- Holds a robot's main circuit breaker upright behind an opening in the cabinet's door.
- Datum: cabinet floor's underside, on the breaker's centre line; y is measured back from the door's inner face.
- Breaker: 36 × 66 × 55 mm, centred 74 mm up, with two M3 threads in its front face 26 mm above and below its middle. Its toggle is 14 mm wide and 20 mm high, and stands 9 mm forward.
- The toggle's tip must stay 4 to 5 mm behind the door's inner face.
- The door's opening runs from 32 to 116 mm up, and from 12 mm left to 18 mm right of the centre line. No finger may reach live terminals through it.
- The floor is 1.5 mm thick, with two 4.5 mm holes 22 mm apart at y = 33.5, reached from below.
- A hand pushes the toggle with about 20 N.
- 120 a year.

An upright plate with one bend does both jobs: it carries the breaker and closes off the door's opening. It is 40 mm wide and ends 124 mm up, so it covers the whole opening from behind. Only the toggle comes through, in a window of 18 × 28 mm.

The plate's front face stands 11.5 mm behind the door. With 2 mm of sheet and 9 mm of toggle, the tip ends 4.5 mm behind the door's inner face.

A push of 20 N at 74 mm bends the foot of the plate with about 1.4 N·m. On 40 × 2 mm that is 54 MPa, and the toggle gives by about a millimetre at most, so DC01 of 2 mm is enough without ribs.

The 32 mm foot has two 5.4 mm holes for pressed-in M4 nuts, so the screws go in from under the floor. The bracket is laser cut, bent and zinc plated.

CAD program (CadQuery, mm):

```python
"""Breaker bracket, from the middle of the cabinet floor's underside: the breaker's centre line is at x = 121, the door's inner face at y = -153.5."""

import cadquery as cq

CLEAR = {3: 3.4, 4: 4.5, 5: 5.5, 6: 6.6, 8: 9}
CLINCH_HOLE = {3: 4.2, 4: 5.4, 5: 6.4}
CABINET_T = 1.5
HATCH_Z = 74
BRACKET_T = 2
BREAKER_Y, BREAKER_X, BREAKER_SCREW_Z = -142, 121, 26
BREAKER_FEET = [(BREAKER_X + x, BREAKER_Y + 22) for x in (-11, 11)]

bracket = (
    cq.Workplane("YZ", origin=(BREAKER_X - 20, 0, 0))
    .moveTo(BREAKER_Y, HATCH_Z + 50)
    .lineTo(BREAKER_Y, CABINET_T + 2 * BRACKET_T)
    .tangentArcPoint((2 * BRACKET_T, -2 * BRACKET_T))
    .lineTo(BREAKER_Y + 32, CABINET_T)
    .line(0, BRACKET_T)
    .lineTo(BREAKER_Y + 2 * BRACKET_T, CABINET_T + BRACKET_T)
    .tangentArcPoint((-BRACKET_T, BRACKET_T))
    .lineTo(BREAKER_Y + BRACKET_T, HATCH_Z + 50)
    .close()
    .extrude(40)
)

window = cq.Sketch().rect(18, 28).vertices().fillet(1.5)
bracket = (
    bracket.copyWorkplane(cq.Workplane("XZ", origin=(BREAKER_X, BREAKER_Y, HATCH_Z)))
    .placeSketch(window)
    .cutBlind(-BRACKET_T)
    .pushPoints([(0, s * BREAKER_SCREW_Z) for s in (-1, 1)])
    .circle(CLEAR[3] / 2)
    .cutBlind(-BRACKET_T)
)

bracket = (
    bracket.copyWorkplane(cq.Workplane("XY", origin=(0, 0, CABINET_T)))
    .pushPoints(BREAKER_FEET)
    .circle(CLINCH_HOLE[4] / 2)
    .cutBlind(BRACKET_T)
)

result = bracket
```
